One design serves at both ends of a toy car's mast, a 5 mm bamboo rod with 0.3 mm end chamfers. Datum: the mast's axis at the face where it enters, x toward the car's idle axle.

- The mast's end goes in 6.5 mm and is glued.
- Lower place: the entry face is glued to the underside of a 3 mm deck, whose edge lies at x = −6.5. Side rails stand at y = ±20, and the floor is 19.5 mm below. The mast brings 0.31 N·m.
- Upper place: the far face carries a solar panel, 100 × 60 mm and 23 g, on foam tape. The tape covers 18 mm along x and 30 mm along y. The panel's centre is at x = 3.5. The load is 5 N sideways at the panel.
- The tape needs an unbroken flat face.
- Pupils glue it by hand. 100,000 a year.

The two places ask for different faces: a glued face round the hole below, and a closed flat face for tape above. A blind hole gives both in one piece, so the kit has one kind of block fewer to sort.

It is sawn from 9 mm plywood, 20 × 30 mm. That just holds the 18 × 30 mm of tape. The hole sits 3.5 mm off centre along x. In the upper place this puts the block under the panel's middle, and in the lower place its side lies flush with the deck's edge.

The hole is 5.1 mm, drilled to a depth stop at 6.5 mm, with its mouth opened to 5.7 mm. The drill's point leaves about 1 mm of wood, so the far face stays whole.

Under the deck, 0.31 N·m acts on a glue face with a section modulus of 30 × 20² / 6 = 2,000 mm³. That is about 0.16 MPa, little for wood glue.

The part in build123d (millimetres):

```python
"""Mast block. A blind socket, whose mouth is the origin."""

from math import radians, tan
from build123d import *

STRIP_T = 9
MAST_HOLE_D = 5.1
MAST_HOLE_SINK = 5.7
BLOCK_W, BLOCK_L, SOCKET_DEPTH, DRILL_POINT = 20, 30, 6.5, 118  # the mast's two sockets, from the rails' sheet
PANEL_OFFSET = 3.5  # its middle lies behind the mast
POINT_SLOPE = 1 / tan(radians(DRILL_POINT / 2))
HANGING = (Align.CENTER, Align.CENTER, Align.MAX)


def socket(hole_d, sink_d, depth):
    """The room that a drill leaves in a blind hole; its mouth is z = 0."""
    r, lead_in = hole_d / 2, (sink_d - hole_d) / 2
    with BuildPart() as room:
        with BuildSketch(Plane.XZ):
            Polygon((0, 0), (0, -depth - r * POINT_SLOPE), (r, -depth), (r, -lead_in), (r + lead_in, 0), align=None)
        revolve(axis=Axis.Z)
    return room.part


# one deepens the deck's hole, the other gives the panel's tape a flat face
mast_socket = socket(MAST_HOLE_D, MAST_HOLE_SINK, SOCKET_DEPTH)
with BuildPart() as block:
    with Locations((PANEL_OFFSET, 0)):
        Box(BLOCK_W, BLOCK_L, STRIP_T, align=HANGING)
    add(mast_socket, mode=Mode.SUBTRACT)

result = block.part
```
